On a small quadcopter, a propeller guard's eye (7 mm bore, 5 mm thick) hangs round a 5 mm aluminium post and rests on a fixed sleeve 8.6 mm across. This part must fill the eye, take out the play against the post and keep the eye from lifting, yet go on and come off by hand from above. The post, chamfered 0.3 mm at its tip, ends 11 mm above the eye's underside, where a lid must seat on the post and on nothing else; sideways bumps reach 55 N, and the yearly need is 1,200.

Gripping by hand force calls for a bore smaller than the post and a way for it to open. The bore is 4.9 mm, and a 0.8 mm slit runs the full height. The barrel's mouth has no lead-in of its own: the post's chamfer, 4.4 mm across at the tip, enters it and opens the slit. A closed ring would have to stretch by 2% at the bore; the slit turns that into bending, at about 0.4% strain in the thickest wall. PETG stands that without cracking.

The barrel is 6.5 mm across, so it still enters the 7 mm eye when the post has spread it. Spread to about 6.6 mm, it does not fill the eye as it must: 0.2 mm of play stays all round. The barrel has to grow to 6.8 mm; spread to 6.9 mm, it would leave 0.05 mm, and a trial in printed guards must show that it still goes in by hand. Above the eye an 8.6 mm head holds it down, overlapping the bore by 0.8 mm except at the slit. The head ends 10.8 mm above the eye's underside, 0.2 mm short of the lid.

Even if the whole 55 N passed through the barrel, the pressure would be 55 / (6.5 × 4.4) = 1.9 MPa. It is printed standing on its head.

The part in build123d (millimetres):

```python
"""Bushing. It lines a guard's eye and grips the post. Pushed home, its head holds eye and sleeve down, and leaves the top plate to seat on the post."""

from build123d import *

BODY_POST = 25
GUARD_POST = 15
GRIP_BORE, GRIP_SLIT, LEAD_IN = 4.9, 0.8, 0.3  # a slit sleeve springs over its standoff by hand and grips it
BOTTOM_T = 3
BOTTOM_Z = 3  # the quadcopter stands on screw heads of this height
DECK_Z = BOTTOM_Z + BOTTOM_T
GUARD_SEAT = 1  # other posts, GUARD_POST long, end in sockets this deep in the guard
SLEEVE_H = GUARD_POST - GUARD_SEAT
GUARD_Z = DECK_Z + SLEEVE_H
TOP_Z = DECK_Z + BODY_POST
GUARD_H = 5
BUSH_D, SLEEVE_D, BUSH_PLAY = 6.5, 8.6, 0.2  # an eye lies between a sleeve and the bushing's head, both of this size
UP = (Align.CENTER, Align.CENTER, Align.MIN)
DOWN = (Align.CENTER, Align.CENTER, Align.MAX)


def rounded(corners):
    """A face through corners (x, y, radius)."""
    with BuildSketch() as shape:
        with BuildLine():
            Polyline([c[:2] for c in corners], close=True)
        make_face()
        for x, y, r in corners:
            if r:
                fillet(shape.vertices().sort_by_distance((x, y, 0))[0], r)
    return shape.sketch


def grip_bore(height):
    """What is cut from a sleeve that grips a standoff: the bore with its lead-ins, and a slit toward -x. The bushing's barrel starts above the lower lead-in, so only the upper one cuts anything, at the top of the head."""
    r = GRIP_BORE / 2
    section = rounded([(0, 0, 0), (r + LEAD_IN, 0, 0), (r, LEAD_IN, 0), (r, height - LEAD_IN, 0), (r + LEAD_IN, height, 0), (0, height, 0)])
    with BuildPart() as part:
        revolve(Plane.XZ * section, Axis.Z)
        Box(SLEEVE_D, GRIP_SLIT, height, align=(Align.MAX, Align.CENTER, Align.MIN))
    return part.part


height = TOP_Z - GUARD_Z - BUSH_PLAY
bore = grip_bore(height)
with BuildPart() as part:
    with Locations((0, 0, GUARD_H)):
        Cylinder(BUSH_D / 2, GUARD_H - LEAD_IN, align=DOWN)
        Cylinder(SLEEVE_D / 2, height - GUARD_H, align=UP)
    chamfer(part.edges().group_by(Axis.Z)[0] + part.edges().group_by(Axis.Z)[-1], LEAD_IN)
    add(bore, mode=Mode.SUBTRACT)

result = part.part
```
